- Closes the back edge of a hollow sheet-steel door on its opening side, and carries the door's catches. Datum: the door's middle, seen from the front, x to the right.
- The door is 56 mm deep. The inner face of its side wall is at x = -348.8. Top and bottom returns begin at ±287 high; insulation begins at x = -285.
- Two strikes on the cabinet, at (-305, ±203), push a nose into the door: 24 mm high, from 3.2 mm left to 6.5 mm right of centre. Above and below each nose is a post, 3 mm thick, 44 mm apart on centres; the shut door rests on these.
- Each catch is held by two M4 screws at x = -323, 35 mm apart about the strike's height, and pulls with up to 30 N.
- Inner cover: 3.9 mm tapping screws at (-296, ±155).
- An optional lock bolt needs 10 x 60 mm at (-312, 0).
- 600 a year, painted with the door.

This is a folded angle in 1.21 mm DC01 steel, laser-cut, spot welded into the door and powder coated with it. An 18 mm leg lies against the side wall for the welds. The wide leg, 61.8 mm, runs in to x = -287, which leaves 9 mm from the centres of the cover's screws to the edge and stops short of the insulation. At 573.6 mm long it leaves 0.2 mm to the return at each end.

The strike slots are 16 x 40 mm. The width gives the nose 1.5 mm on its barbed side. The height matters more: the strike's posts are 41 mm apart inside, so they land on solid metal just beyond the slot's ends, and the rail itself is the door's stop.

The catch screws have 4.5 mm clearance holes and the cover's screws 3.0 mm pilots. The lock's slot is cut in every rail, so a lock can be added later.

CAD program (build123d, mm):

```python
"""Catch rail."""

from itertools import pairwise, product as grid
from math import acos, tan
from build123d import *

SHEET = 1.21
SEAM = 0.2
PILOT, CLEAR = 3.0, 4.5  # for the cover's 3.9 tapping screws, and for the catches' M4 screws
WIDTH = 700
HALF = WIDTH / 2
DOOR_D = 56
RETURN = 63
OPENING = HALF - RETURN
STRIKE_X = -305
STRIKE_V = 203
CATCH_X = -18
CATCH_PITCH = 35
CATCH_SCREWS = [(STRIKE_X + CATCH_X, s * STRIKE_V + d * CATCH_PITCH / 2) for s, d in grid((1, -1), (1, -1))]
LINER_ROW = 296
LINER_SCREWS = [*grid((-150, 150), (-LINER_ROW, LINER_ROW)), *grid((-LINER_ROW, LINER_ROW), (-155, 155))]
CUT = Mode.SUBTRACT


def folded(points, t, r=None):
    """The section of a sheet that lies to the left of a line of points; r is the inside radius of its bends."""
    points, left = [Vector(p) for p in points], Vector(0, 0, 1).cross
    ways = [(b - a).normalized() for a, b in pairwise(points)]
    with BuildSketch() as section:
        with BuildLine():
            for skin in (0, t):
                start = points[0] + left(ways[0]) * skin
                for corner, (a, b) in zip(points[1:], pairwise(ways)):
                    setback = ((r or t) + t * (a.cross(b).Z > 0)) * tan(acos(a.dot(b)) / 2)
                    leg = Line(start, corner - a * setback + left(a) * skin)
                    start = corner + b * setback + left(b) * skin
                    TangentArc(leg @ 1, start, tangent=a)
                Line(start, points[-1] + left(ways[-1]) * skin)
            for end in (0, -1):
                Line(points[end], points[end] + left(ways[end]) * t)
        make_face()
    return section.sketch


def channel(points, length, t, r=None):
    """A folded sheet along x; points are (y, z)."""
    with BuildPart() as part:
        with BuildSketch(Plane.YZ):
            add(folded(points, t, r))
        extrude(amount=length / 2, both=True)
    return part.part


def holes(places, d, z=0, depth=None):
    """Holes along z in the part that is being built: through, or a depth each way from z."""
    with Locations(*[(x, y, z) for x, y in places]):
        Cylinder(d / 2, 2 * (depth or 100), mode=CUT)


def make_hinge_rail():
    with BuildPart() as rail:
        add(channel([(OPENING, -DOOR_D), (HALF - SHEET, -DOOR_D), (HALF - SHEET, 18 - DOOR_D)], 2 * (OPENING - SEAM), SHEET), rotation=(0, 0, -90))
        holes(LINER_SCREWS, PILOT)
    return rail.part


with BuildPart() as rail:
    add(make_hinge_rail(), rotation=(0, 0, 180))
    with BuildSketch(Plane.XY.offset(-DOOR_D)):
        with Locations((STRIKE_X, -STRIKE_V), (STRIKE_X, STRIKE_V)):
            RectangleRounded(16, 40, 1)
        with Locations((-312, 0)):  # for the bolt of a lock
            RectangleRounded(10, 60, 1)
    extrude(amount=SHEET, mode=CUT)
    holes(CATCH_SCREWS, CLEAR)

result = rail.part
```
